Between a furnace coil's lead and its supply cable, one member has to carry both the current and the coil's cooling water. Two are needed per furnace, 120 a year.

Measured from the back of the copper flange that joins it to the lead:
- It ends at 227 mm, against a copper cap. Flange and cap each have a central 20 mm hole for the water.
- A copper terminal plate, 10 mm thick, hangs edge-on beneath it from 116 to 216 mm.
- Two studs with flat heads, 28 mm across, are brazed on top at 41.5 and 208.5 mm.
- Current: 6.5 kA at 450 Hz. Water: 1.5 l/s, at 4.5 bar in the test.
- All its joints are welded or brazed.

Current and water call for a copper tube; the plate and the stud heads call for flats. That makes it a square tube, 30 × 30 × 4, sawn square at 227.

The 30 side is just wider than the 28 heads. The metal's section is 30² − 22² = 416 mm², so 6.5 kA gives 15.6 A/mm². That would soon overheat a solid bar in air, but here the loss is about 0.4 kW, reckoned for direct current, and the water takes it with hardly any rise. The 22 bore passes 1.5 l/s at 3.1 m/s and is no narrower than the holes at the ends.

Oxygen-free copper conducts well and doesn't turn brittle under a brazing flame. The ends stay plain, since flange and cap are welded on, and the surface stays bright for the brazing.

The model, in build123d:

```python
"""Terminal arm."""

import math
from build123d import *

COIL_TUBE = (30, 30, 4, 0)
COIL_R, COIL_TOP, COIL_PITCH = 470, 1843, 54
BAR_TURNS = 2  # from one 6 m length of tube
END_TURNS, MID_TURNS = 2 * BAR_TURNS, 2 * BAR_TURNS + 1
TURNS = 2 * (END_TURNS + MID_TURNS)
PLUG_T = 4
LEAD_ANGLE, LEAD_Y = 6, -542
TERMINAL_Y, TERMINAL_Z = -800, 1322
LEAD_FLANGE, LEAD_BLOCK_TAIL = (50, 80, 12), 10  # the bolted joint of lead and arm; the block is so much longer toward its weld
LEAD_JOINT_Y = LEAD_Y - COIL_TUBE[0] / 2
Z = Vector(0, 0, 1)


def polar(radius, angle, z=0):
    return Vector(radius * math.sin(math.radians(angle)), -radius * math.cos(math.radians(angle)), z)


def coil_z(angle):
    """Height of the conductor's middle, so many degrees down the helix."""
    return COIL_TOP - COIL_PITCH * angle / 360


def box_section(wide, high, wall, corner, hollow=True):
    with BuildSketch() as section:
        if corner:
            RectangleRounded(wide, high, corner)
            RectangleRounded(wide - 2 * wall, high - 2 * wall, corner - wall, mode=Mode.SUBTRACT)
        else:
            Rectangle(wide, high)
            if hollow:
                Rectangle(wide - 2 * wall, high - 2 * wall, mode=Mode.SUBTRACT)
    return section.sketch


def lead_root(side):
    return polar(COIL_R, side * LEAD_ANGLE, coil_z(LEAD_ANGLE if side > 0 else 360 * TURNS - LEAD_ANGLE))


LEAD_BLOCK_END = LEAD_FLANGE[1] / 2 + LEAD_BLOCK_TAIL
LEAD_TUBES = {"Lead stub": (lead_root(1).Y - LEAD_Y, {"mitre": -LEAD_ANGLE}, {"bevel": 45}),
              "Upper lead": (lead_root(1).Z - TERMINAL_Z - LEAD_BLOCK_END, {"bevel": -45}, {}),
              "Lower lead": (TERMINAL_Z - lead_root(-1).Z - LEAD_BLOCK_END, {"bevel": -45}, {}),
              "Terminal arm": (LEAD_JOINT_Y - LEAD_FLANGE[2] - TERMINAL_Y - PLUG_T, {}, {})}
name = "Terminal arm"

length, *cuts = LEAD_TUBES[name]
with BuildPart() as tube:
    with BuildSketch(Plane.XY.offset(-COIL_TUBE[0])):
        add(box_section(*COIL_TUBE))
    extrude(amount=length + 2 * COIL_TUBE[0])
    for z, cut, keep in zip((0, length), cuts, (Keep.TOP, Keep.BOTTOM)):
        split(bisect_by=Plane((0, 0, z), z_dir=Z.rotate(Axis.Y, -cut.get("mitre", 0)).rotate(Axis.X, cut.get("bevel", 0))), keep=keep)

result = tube.part
```
